Two links, one each side of the middle, hold up the 22 g head of a toy robot; this is the right one. Its datum is the shoulder pin's axis. There a hexagon pin, 4.08 mm over corners, enters 4.5 mm from the shoulder plate, and its collar keeps the link 0.5 mm off that plate. At 25 mm along, a similar hexagon end of a cross pin enters from the inner side and ties the pair together. At 46 mm the head's own hexagon peg, also 4.08 mm, comes in from a lug whose flank is 5.8 mm from the shoulder plate.

The builder sets the head's tilt by hand, and it should stay there while the robot rocks by 14°. We make 100,000 robots a year, used in sun and now and then splashed.

All three joints must hold by grip and yet let a child set the angle. Plain 4 mm holes do both: each hexagon is 0.08 mm larger over its corners, so it bites but can be turned on purpose.

Half the head is about 0.11 N, and strength is no concern. I use a moulded ABS beam, 5 mm thick, which leaves 0.3 mm to the head's lug. It parts at mid-thickness with 1° of draft each way, and is hollow from the shoulder side with a 1.5 mm skin and rim and a boss round each hole.

Besides the three working holes there is a spare at 39 mm, one 7 mm step before the head. The beam is deeper over its first 30 mm and narrows towards the head. A short round peg of 4 mm stands on its lower edge near the shoulder. Whether grip alone keeps the tilt is to be tested.

CAD program (OpenSCAD, mm):

```openscad
/* Neck link right. */

$fn = 96;
eps = 0.01;

pitch = 7;
hole_d = 4;
thick = 5;
half = pitch / 2;                   // half a beam's width, and the radius of its ends
wall = 1.5;
edge = 0.4;
lead = 0.3;
taper = 1;
corner = 0.55;                      // the rounding of the hollow's corners
pin_length = 3.6;
pin_root = 0.3;

neck_holes = [0, 25, 39, 46];

// Corners are round centres [x, y, r], anticlockwise. A negative r is hollow.
shape = [[0, 0, half], [neck_holes[3], 0, half], [36, half + 2, -2], [29, 4.6, 2], [6, 4.6, 2]];

function polar(length, angle, start = [0, 0]) =
    [start.x + length * cos(angle), start.y + length * sin(angle)];

function heading(a, b) = atan2(b.y - a.y, b.x - a.x);

function distance(a, b) = norm([b.x - a.x, b.y - a.y]);

function round_at(p, r) = [p.x, p.y, r];

// The outward direction of the straight that follows each corner.
function normals(corners) = [
    for (k = [0 : len(corners) - 1])
        let (a = corners[k], b = corners[(k + 1) % len(corners)])
        heading(a, b) - acos(max(-1, min(1, (a.z - b.z) / distance(a, b))))
];

// The points of an outline, each as [centre x, centre y, radius, angle].
// Where two arcs touch, their common point is listed once.
function contour(corners) =
    let (n = len(corners), out = normals(corners))
    [
        for (k = [0 : n - 1])
            let (
                b = corners[k],
                c = corners[(k + 1) % n],
                start = out[(k + n - 1) % n],
                turned = ((out[k] - start) % 360 + 360) % 360,
                sweep = turned - (b.z < 0 ? 360 : 0),
                steps = max(1, ceil(abs(sweep) / 360 * $fn)),
                touching = distance(b, c) - abs(b.z - c.z) < 1e-6
            )
            for (i = [0 : steps - (touching ? 1 : 0)])
                [b.x, b.y, b.z, start + sweep * i / steps]
    ];

// A solid through levels [z, growth of the outline].
module drafted(corners, levels) {
    ring = contour(corners);
    n = len(ring);
    top = len(levels) - 1;
    polyhedron(
        points = [
            for (level = levels, p = ring)
                let (q = polar(p[2] + level[1], p[3], p))
                [q.x, q.y, level[0]]
        ],
        faces = concat(
            [[for (i = [0 : n - 1]) i]],
            [[for (i = [n - 1 : -1 : 0]) top * n + i]],
            [
                for (k = [0 : top - 1], i = [0 : n - 1])
                    let (j = (i + 1) % n)
                    [k * n + i, (k + 1) * n + i, (k + 1) * n + j, k * n + j]
            ]
        ),
        convexity = 10
    );
}

// A plate with draft both ways from its middle, and a bevel round the face that shows.
module plate() {
    slope = tan(taper);
    drafted(shape, [
        [0, -thick / 2 * slope],
        [thick / 2, 0],
        [thick - edge, -(thick / 2 - edge) * slope],
        [thick, -thick / 2 * slope - edge]
    ]);
}

// What a plate loses on its hollow side: all but a rim and a boss round each hole.
module coring() {
    slope = tan(taper);
    inset = wall + corner;
    boss = hole_d / 2 + inset - 0.1;
    boss_r = corner - boss;
    reach = acos((half - inset) / boss);
    out = normals(shape);

    first = [neck_holes[0], 0];
    second = [neck_holes[1], 0];
    third = [neck_holes[2], 0];
    hollow = shape[2];
    hollow_r = inset - hollow.z;
    d = distance(third, hollow);
    throat = heading(third, hollow)
        + acos((boss * boss + d * d - hollow_r * hollow_r) / (2 * boss * d));

    // where the straight sides of the rim meet
    function meet(k) = polar(
        (shape[k].z - inset) / cos((out[k] - out[k - 1]) / 2),
        (out[k] + out[k - 1]) / 2,
        shape[k]
    );

    room = [
        round_at(polar(boss, reach - 90, first), corner),
        round_at(polar(boss, -reach - 90, second), corner),
        round_at(second, boss_r),
        round_at(polar(boss, reach - 90, second), corner),
        round_at(polar(boss, -reach - 90, third), corner),
        round_at(third, boss_r),
        round_at(polar(boss, throat, third), corner),
        round_at(hollow, corner - hollow_r),
        round_at(meet(3), corner),
        round_at(meet(4), corner),
        round_at(polar(boss, out[4] - reach, first), corner),
        round_at(first, boss_r)
    ];
    drafted(room, [[-eps, eps * slope], [thick - wall, -(thick - wall) * slope]]);
}

// A through hole with a lead-in at both mouths.
module bore() {
    r = hole_d / 2;
    rotate_extrude()
        polygon([
            [0, -eps], [r + lead + eps, -eps], [r, lead],
            [r, thick - lead], [r + lead + eps, thick + eps], [0, thick + eps]
        ]);
}

module dowel(length, diameter, root = pin_root) {
    r = diameter / 2;
    rotate_extrude()
        polygon([[0, -root], [r, -root], [r, length - lead], [r - lead, length], [0, length]]);
}

// The kit's beam: a plate that is hollow from below, with fixing holes.
module beam() {
    difference() {
        plate();
        coring();
        for (x = neck_holes)
            translate([x, 0, 0]) bore();
    }
}

module neck_link_right() {
    beam();
    translate([half, -half, thick / 2])
        rotate([90, 0, 0])
            dowel(pin_length, hole_d);
}

neck_link_right();
```
